The middle reduction of a floor robot's gearbox ends in this wheel, which turns the vertical drive shaft at 500 rpm.

Requirements, with heights from the lower bearing's face:
- Fixed on a 2 mm steel shaft with a knurl 2.04 mm across its crests.
- Driven 5:1 by a 10-tooth acetal pinion, module 0.5, 20°, profile shift +0.3, with its axis 15 mm away and teeth from 1.3 to 6.9 mm.
- Round the foot of those teeth the same piece carries a crown of 9.3 mm radius, which reaches up to 2.35 mm.
- The upper bearing's face is at 7.2 mm. The wheel also locates the shaft endwise between the two faces.
- The gearbox wall stands 14 mm from the shaft's axis.
- Torque 3.3 mN·m in use, 47 mN·m at stall.
- 50,000 a year.

Five to one from 10 teeth means 50 teeth. The mating pinion is shifted by +0.3, so this wheel is shifted by −0.3 and the centres stay at 15 mm. Its tips are then 25.7 mm across, about 1 mm clear of the wall.

The neighbour's crown reaches in under the wheel, so the toothed rim cannot sit at the bottom of the hub. It stands 3 mm up, which leaves 0.75 mm above the crown. The hub is 6.8 mm long: it fills the space between the bearings with 0.4 mm of float and gives a long grip on the knurl through a 1.97 mm bore.

PA6 suits the acetal pinion and the press fit. The rim is 3 mm wide and the web is dished to 1.2 mm on both sides, so that it cools evenly and stays flat. Even at stall the teeth see only 47 / 12.5 = 3.8 N. A ring gate on the hub keeps the wheel round and leaves no weld line.

The model, in CadQuery:

```python
"""Spur gear. z = 0 is the hub's underside, 0.1 mm above the lower bearing's face; +z is up."""

from math import acos, cos, hypot, pi, radians, sin, tan
import cadquery as cq

FINE_DRAFT = 0.6  # on the hub's outside; the bore is parallel
LEAD_IN = 0.3
FINE_PLAY = 0.1  # here the gap between the lower bearing's face and the hub
SHAFT_D = 2
PRESS_BORE = SHAFT_D - 0.03  # 1.5% tight: always on a fine straight knurl, whose crests stand only 2.04 across and sink in
GEAR_HUB_D = 5
MODULE, PRESSURE_ANGLE, BACKLASH, SHIFT = 0.5, 20, 0.1, 0.3
TOOTH_ROOT_R = 0.3 * MODULE
SPUR_TEETH, SPUR_W = 50, 3
GEAR_WEB = 1.2
GEAR_SEAT = 31.1  # the lower bearing's face, above the floor
GEAR_Z = GEAR_SEAT + FINE_PLAY  # underside of both gear hubs
GEAR_HUB_L = 6.8
SPUR_Z = GEAR_Z + 3


def lean(height, draft=FINE_DRAFT):
    return abs(height) * tan(radians(draft))


def turned(profile):
    """Round features, from their (radius, z) outline."""
    return cq.Workplane("XZ").polyline(profile).close().revolve(360, (0, 0), (0, 1))


def post(diameter, root, tip, draft=FINE_DRAFT):
    """A drafted round post, of that diameter at the tip."""
    return turned([(0, root), (diameter / 2 + lean(tip - root, draft), root), (diameter / 2, tip), (0, tip)])


def bore(diameter, mouth, end):
    """A cored hole with a lead-in at the mouth."""
    r = diameter / 2
    return turned([(0, mouth), (r + LEAD_IN, mouth), (r, mouth + LEAD_IN), (r, end), (0, end)])


def involute(angle):
    return tan(angle) - angle


def half_tooth(teeth, shift, radius):
    """Half the angle that an involute tooth fills at this radius."""
    alpha = radians(PRESSURE_ANGLE)
    base = MODULE * teeth / 2 * cos(alpha)
    thickness = MODULE * (pi / 2 + 2 * shift * tan(alpha)) - BACKLASH / 2
    return thickness / (MODULE * teeth) + involute(alpha) - involute(acos(min(base / radius, 1)))


def spur_wheel(teeth, shift, z, width, addendum=1):
    """An involute wheel with a tooth on +y."""
    pitch = MODULE * teeth / 2
    root, tip = pitch + MODULE * (shift - 1.25), pitch + MODULE * (shift + addendum)
    middle = (root + tip) / 2

    def spot(k, side, radius):
        angle = pi / 2 + 2 * pi * k / teeth + side * half_tooth(teeth, shift, radius)
        return radius * cos(angle), radius * sin(angle)

    outline = cq.Workplane("XY", origin=(0, 0, z)).moveTo(*spot(0, -1, root))
    for k in range(teeth):
        if k > 0:
            outline = outline.lineTo(*spot(k, -1, root))
        outline = (
            outline.threePointArc(spot(k, -1, middle), spot(k, -1, tip))
            .lineTo(*spot(k, 1, tip))
            .threePointArc(spot(k, 1, middle), spot(k, 1, root))
        )
    return (
        outline.close()
        .extrude(width)
        .edges("|Z")
        .filter(lambda e: hypot(e.Center().x, e.Center().y) < root + 0.01)
        .fillet(TOOTH_ROOT_R)
    )


low = SPUR_Z - GEAR_Z
rim, hub, dish = MODULE * SPUR_TEETH / 2 - 2.2, GEAR_HUB_D / 2, (SPUR_W - GEAR_WEB) / 2

result = (
    spur_wheel(SPUR_TEETH, -SHIFT, low, SPUR_W)
    .cut(post(2 * rim, low, low + dish, 5))
    .cut(post(2 * rim, low + SPUR_W, low + SPUR_W - dish, 5))
    .union(post(2 * hub, low + SPUR_W / 2, 0))
    .union(post(2 * hub, low + SPUR_W / 2, GEAR_HUB_L))
    .cut(bore(PRESS_BORE, 0, GEAR_HUB_L))
)
```
